Two spring-loaded sliders in a selector's rotor press outward on a cam and hold the knob at each setting. Sizes are in mm, radii from the shaft, heights from the floor of the slider's way.

- Way: 7.75 wide at the top and 7.6 at the floor, open outward, with a lid at height 9.5. Its sides reach radius 16.6; from there to radius 22 they exist only between heights 5.3 and 8.1.
- Cam, in bakelite: up to height 5, roots at radius 21, crests at 17, 22.5° apart. Flanks press at 30° and draw inward by 1° towards the floor. Above the cam, radius 22.3 is free.
- Spring: 4.5 across, seated at radius 5, height 3.7. It needs 11.8 of length in a root and 8.0 on a crest, where it gives 8 N.
- The knob may need at most 0.6 N m. Grease is allowed.
- 6,000 a year.

Acetal slides easily on bakelite. With grease, at a friction of 0.1, two sliders on the crests ask for 2 x 8 x 17 x tan 36° = 200 N mm, or 0.2 N m.

The nose is a 90 degree wedge with a 1.2 mm round tip. The cam's roots open to about 120 degrees, so only the round touches, and it settles against both flanks. The nose leans by the cam's draft, so it bears along its height and not on one corner.

Below height 5.3 the way's sides end at radius 16.6, short of the nose. The slider therefore has a square hood above the nose, which runs between the upper sides and takes the cam's sideways push.

On a crest only about 1 mm is left between the slider's back and the spring's seat. A pocket 7 mm deep gives the spring its length.

The hood's front is cored out to walls of 1.2 to 1.4 mm, close to the 1.2 mm beside the pocket. The moulding still cools unevenly: 3 mm stays solid over the pocket and the nose is nearly 4 mm thick, so both can sink or hold voids. The gate goes on a flank of the nose, behind the round, where it feeds the thickest part directly; trimmed flush, it stays clear of the cam. Only about 1.5 mm joins the nose to the part over the pocket, between the pocket's end and the hood's core, and sets first, so a sink or void may remain there; a sink on top only faces the lid. The first mouldings must be sawn through the nose to look for voids. Play in the way grows from 0.1 mm a side at the foot of the back to 0.27 mm at the hood's front, as way and slider both have draft.

The part in CadQuery (millimetres):

```python
"""Detent slider. Its nose, at the origin, rides on the cam, and the hood over it in the rotor's disc; both are greased."""

import cadquery as cq
from math import atan, cos, log, radians, sin, tan

DRAFT, PHENOLIC_DRAFT = 0.5, 1
STEP = 45
CREST_R = 17
ROOT_R = 21
CAM_H = 19.5
DISC_Z = CAM_H + 0.3
SLIDER_L, SLIDER_W, SLIDER_H, SLIDER_Z, SLIDER_POCKET, NOSE_R, SPRING_SEAT = 11, 7.4, 9.2, 14.5, 7, 1.2, 5
FLANK = atan(log(ROOT_R / CREST_R) / radians(STEP / 2))
TIP_R = ROOT_R - NOSE_R / cos(FLANK) + NOSE_R
DETENT_SPRING = {"wire": 0.5, "outer": 4.5, "active_coils": 10, "free_length": 16.2, "fitted_length": TIP_R - SLIDER_L + SLIDER_POCKET - SPRING_SEAT}

nose_h, flank = DISC_Z - SLIDER_Z, SLIDER_W
slider = (
    cq.Workplane("YZ", origin=(-SLIDER_L, 0, 0))
    .center(0, SLIDER_H / 2)
    .rect(SLIDER_W, SLIDER_H)
    .extrude(SLIDER_L + 0.2, taper=DRAFT)
)

corner = NOSE_R / sin(radians(45)) - NOSE_R
tangent_x, tangent_y = NOSE_R * cos(radians(45)) - NOSE_R, NOSE_R * sin(radians(45))
ahead = (
    cq.Workplane("XY", origin=(0, 0, nose_h))
    .moveTo(corner - flank, -flank)
    .lineTo(tangent_x, -tangent_y)
    .threePointArc((0, 0), (tangent_x, tangent_y))
    .lineTo(corner - flank, flank)
    .lineTo(corner + flank, flank)
    .lineTo(corner + flank, -flank)
    .close()
)
down = cq.Vector(-tan(radians(PHENOLIC_DRAFT)) / cos(FLANK), 0, -1) * (nose_h + 1)
slider = slider.cut(cq.Workplane(obj=cq.Solid.extrudeLinear(cq.Face.makeFromWires(ahead.val()), down)))

pocket = (
    cq.Workplane("YZ", origin=(-SLIDER_L, 0, 0))
    .center(0, SLIDER_W / 2)
    .circle(DETENT_SPRING["outer"] / 2 + 0.25)
    .extrude(SLIDER_POCKET, taper=DRAFT)
)
slider = slider.cut(pocket)

# cores out the hood
slider = slider.cut(cq.Workplane("XY", origin=(0, 0, (nose_h + SLIDER_H) / 2)).box(5, SLIDER_W - 3, 1.3))

result = slider
```
